Front closure of a weatherproof instrument box, carrying its sockets and controls. 30 a year.

Positions (x, y) in mm from the box's lower left outer corner:
- Box mouth: 91 x 155 inside 1.5 mm walls. A gasketed rim behind has M3 posts 10.5 from each outer edge of the 94 x 158 box.
- Charge socket (20, 121) and encoder socket (23, 39): body 16, M2.5 screws on 20 x 20.
- Network socket (69, 107): body 26, M2.5 screws on 26 x 32.
- Key switch (44, 79): neck 19, flats 16.
- Lamp (18, 79): neck 8.
- Interlock socket (50, 140): neck 10, flats 9.
- Spare opening 16 x 42 at (74.5, 51), its cover held by M2.5 screws on 19 x 56.

Switch and interlock must not turn. Flange screws go in from the front, with no loose nuts inside. The panel must press its gasket evenly.

This is a flat plate full of holes, so it is laser cut and needs no folds. The thickness comes from the screws. Sixteen M2.5 threads are tapped straight into the sheet, and 3 mm of 5052 gives each more than six turns. Thinner sheet would need press nuts behind every flange. The same 3 mm keeps the panel stiff between its four corner screws, where it presses on the gasket.

The outline is 89.8 x 153.8 mm, which leaves 0.6 mm all round in the box's mouth for paint and welding error.

Each body hole is 0.4 mm over its fitting. The key switch and the interlock socket get holes with two flats, 16.4 and 9.4 mm across, so turning the key or a plug can't loosen them. The spare opening is cut now, so a socket can be added later without drilling near live electronics.

The part in FreeCAD (millimetres):

```python
"""Connector panel."""

import FreeCAD as App
import Part
from FreeCAD import Vector

CLEAR = {2.5: 2.9, 3: 3.4, 4: 4.5, 5: 5.5, 6: 6.6, 8: 9}
SHEET = 1.5
BOX_W = 94
BOX_H = 158
PANEL_T = 3
PANEL_GAP = 0.6
PANEL_INSET = 10.5
PANEL_PLAY = 0.4
PANEL_SCREWS = [(x, z) for z in (PANEL_INSET, BOX_H - PANEL_INSET) for x in (PANEL_INSET, BOX_W - PANEL_INSET)]
CHARGE_AT, ENCODER_AT, LAN_AT, SWITCH_AT, LAMP_AT, INTERLOCK_AT = (20, 121), (23, 39), (69, 107), (44, 79), (18, 79), (50, 140)
SOCKET_PITCH = 20
SOCKET_D = 16
LAN_D = 26
SWITCH_D = 19
LAMP_D = 8
INTERLOCK_D = 10
LAN_PITCH = (26, 32)
SWITCH_FLATS, INTERLOCK_FLATS = 16, 9  # keep the fittings from turning in the panel
BLANK_AT = (74.5, 51)
BLANK_W = 27
BLANK_H = 64
BLANK_INSET = 4
OPTION_W = 16
OPTION_H = 42


def both(size):
    return -size / 2, size / 2


def corners(w, h, centre=(0, 0)):
    return [(centre[0] + x, centre[1] + y) for x in both(w) for y in both(h)]


def block(w, h, at):
    return Part.makeBox(w, h, PANEL_T, Vector(at[0] - w / 2, at[1] - h / 2, 0))


def rounded_block(w, h, r, at):
    shape = block(w, h, at)
    upright = [e for e in shape.Edges if e.BoundBox.ZLength > PANEL_T / 2]
    return shape.makeFillet(r, upright)


def disc(d, at):
    return Part.makeCylinder(d / 2, PANEL_T, Vector(at[0], at[1], 0))


def double_d(d, flats, at):
    return disc(d, at).common(block(flats, 2 * d, at))


SOCKET_SCREWS = [p for at in (CHARGE_AT, ENCODER_AT) for p in corners(SOCKET_PITCH, SOCKET_PITCH, at)]
LAN_SCREWS = corners(*LAN_PITCH, LAN_AT)
BLANK_PITCH = (BLANK_W - 2 * BLANK_INSET, BLANK_H - 2 * BLANK_INSET)
BLANK_SCREWS = corners(*BLANK_PITCH, BLANK_AT)
PANEL_TAPS = [disc(2.5, at) for at in SOCKET_SCREWS + LAN_SCREWS + BLANK_SCREWS]

panel = rounded_block(
    BOX_W - 2 * (SHEET + PANEL_GAP), BOX_H - 2 * (SHEET + PANEL_GAP), 2, (BOX_W / 2, BOX_H / 2)
)

openings = []
for at, d in ((CHARGE_AT, SOCKET_D), (ENCODER_AT, SOCKET_D), (LAN_AT, LAN_D), (LAMP_AT, LAMP_D)):
    openings.append(disc(d + PANEL_PLAY, at))
for at, d, flats in ((SWITCH_AT, SWITCH_D, SWITCH_FLATS), (INTERLOCK_AT, INTERLOCK_D, INTERLOCK_FLATS)):
    openings.append(double_d(d + PANEL_PLAY, flats + PANEL_PLAY, at))
for at in PANEL_SCREWS:
    openings.append(disc(CLEAR[3], at))
openings.append(rounded_block(OPTION_W, OPTION_H, 2, BLANK_AT))

result = panel.cut(openings + PANEL_TAPS)
Part.show(result)
```
